Close the open cable channel in the outer face of a rover's wheel leg, against dust and stones, so that it can be opened for service. From the wheel axis, the leg face is 96 mm wide, ends below in a half circle of 48 mm radius, and runs up to another cover that starts at 365 mm; the channel is 54 mm wide and runs on behind that cover to 422 mm, and beside it are M3 threads 39 mm either side of the centre line, at heights of 105, 205 and 310 mm. A stand for a tracking target, under 0.3 kg with its target, sits over the axis on an 84 mm round foot, and its two screws reach through to M4 threads in the leg 30 mm either side of the axis; eight covers are needed a year.

Nothing here needs depth, so the cover is a flat blank, laser-cut from 2 mm 6061-T6 and anodised. It weighs about 0.2 kg and has no bends.

The outline follows the leg: 96 mm wide with the same 48 mm round foot, so no edge stands out to catch a stone. It stops at 364.5 mm, which leaves 0.5 mm to the cover above, and either can come off alone. That gap keeps stones out but not dust: left bare, it is an open slit 0.5 mm high across the 54 mm channel. So once both covers are screwed down, a 3 mm bead of neutral-cure silicone is laid over the gap along the whole 96 mm joint. It is slit with a knife before either cover comes off and renewed afterwards.

Six 3.4 mm holes match the M3 threads and hold both long edges down beside the channel. Two 4.5 mm holes let the stand's M4 screws through to the leg. The sheet is only clamped under the stand's foot, so the target's position depends on the leg's threads and not on the sheet's stiffness.

The model, in FreeCAD:

```python
"""Leg cover."""

import FreeCAD as App
import Part
from FreeCAD import Vector

PX = Vector(1, 0, 0)
CLEAR = {2.5: 2.9, 3: 3.4, 4: 4.5, 5: 5.5, 6: 6.6, 8: 9, 10: 11}  # ISO 273 medium
LEG_X = 110
LEG_T = 24
LEG_W = 96
LEG_OUT = LEG_X + LEG_T
KNEE_Z = 365
COVER_T = 2


def drill(shape, places, d, depth):
    return shape.cut([Part.makeCylinder(d / 2, depth, p, -PX) for p in places])


LEG_COVER_SCREWS = [Vector(LEG_OUT + COVER_T, y, z) for y in (-39, 39) for z in (105, 205, 310)]
TARGET_STAND_SCREWS = [Vector(LEG_OUT + COVER_T, y, 0) for y in (-30, 30)]


def leg_outline(top):
    r = LEG_W / 2
    left, right = Vector(LEG_OUT, -r, 0), Vector(LEG_OUT, r, 0)
    top_right, top_left = Vector(LEG_OUT, r, top), Vector(LEG_OUT, -r, top)
    edges = [
        Part.Arc(left, Vector(LEG_OUT, 0, -r), right).toShape(),
        Part.LineSegment(right, top_right).toShape(),
        Part.LineSegment(top_right, top_left).toShape(),
        Part.LineSegment(top_left, left).toShape(),
    ]
    return Part.Face(Part.Wire(edges))


part = leg_outline(KNEE_Z - 0.5).extrude(PX * COVER_T)  # the gap above is sealed with silicone at fitting
part = drill(part, LEG_COVER_SCREWS, CLEAR[3], COVER_T)
part = drill(part, TARGET_STAND_SCREWS, CLEAR[4], COVER_T)

result = part
Part.show(result)
```
